- Insulates an M12 clamp bolt where it passes a live cooling block. A rectifier has six clamped stacks with two bolts each; 2,400 pieces a year.
- Datum: the face of the copper bar on which the stack is built. The bolt passes that bar in a 13.5 hole and has the bar's potential.
- With the clamp tight, a steel spring bar lies 127.54 from the datum, also with a 13.5 hole.
- The clamp force of 24 kN must go through the stack alone.
- The bolt's axis is 50 from the stack's. The block at the other potential is 75 square, so its face is 12.5 from the bolt's axis.
- Voltage between them: peaks of about 170 V, plus switching spikes.
- Blocks may reach 85 C.

Bare, the bolt would pass 6.5 mm from a block at another potential, and a loose wire end or dirt could bridge that. A tube round the bolt closes the way over all but 2 mm of its free length.

It must not carry clamp force, or the thyristor would lose it. So it is 125.54 mm long, 2 mm shorter than the space between bar and spring bar when the clamp is tight.

Only 0.5 mm shorter would be too little. Capsule thyristors of this size vary by about 0.5 mm either way in height, and under 24 kN the spring bar's ends bend about 0.1 mm toward the copper bar, so over a thin thyristor the tube would be pinched by 0.1 mm, even before the other parts' tolerances. The 2 mm leave 1.4 mm for those and for the saw cut; the bit of bolt that this bares at an end lies beside metal of its own potential.

The bore of 13 mm slips over M12. The outside is 16 mm, more than the 13.5 mm holes at both ends, so the tube can't slide into them. It still clears the block by 4.5 mm.

Wound glass-fibre tube with a 1.5 mm wall insulates far beyond 170 V and stays stiff at 85 C. It is a stock section, so the pieces only need sawing to length.

CAD program (CadQuery, mm):

```python
"""Bolt sleeve."""

import cadquery as cq

BUS_T = 10
COOLER_T = 30
DISC_H = 26
COOLER_XS = (BUS_T / 2, BUS_T / 2 + COOLER_T + DISC_H)
LINK_X = COOLER_XS[1] + COOLER_T
LINK_T = 8
CUP_H = 12
THRUST_H = 9
CLAMP_SPRING = (50, 25.4, 3, 0.27)  # DIN 2093 A 50: outside, bore, thickness, cone as fitted (1.1 free): 12 kN
SPRING_PACK = 2 * (2 * CLAMP_SPRING[2] + CLAMP_SPRING[3])  # two nested pairs, bore to bore; their rims bear on button and bar
THRUST_X = LINK_X + LINK_T + CUP_H
SPRING_X = THRUST_X + THRUST_H + SPRING_PACK
BOLT_SLEEVE, BOLT_SLEEVE_WALL, BOLT_SLEEVE_PLAY = 16, 1.5, 2  # the play keeps clamp force off the sleeve over a thin thyristor

d = BOLT_SLEEVE
bore = BOLT_SLEEVE - 2 * BOLT_SLEEVE_WALL
length = SPRING_X - BUS_T / 2 - BOLT_SLEEVE_PLAY

result = cq.Workplane("XY").circle(d / 2).circle(bore / 2).extrude(length)
```
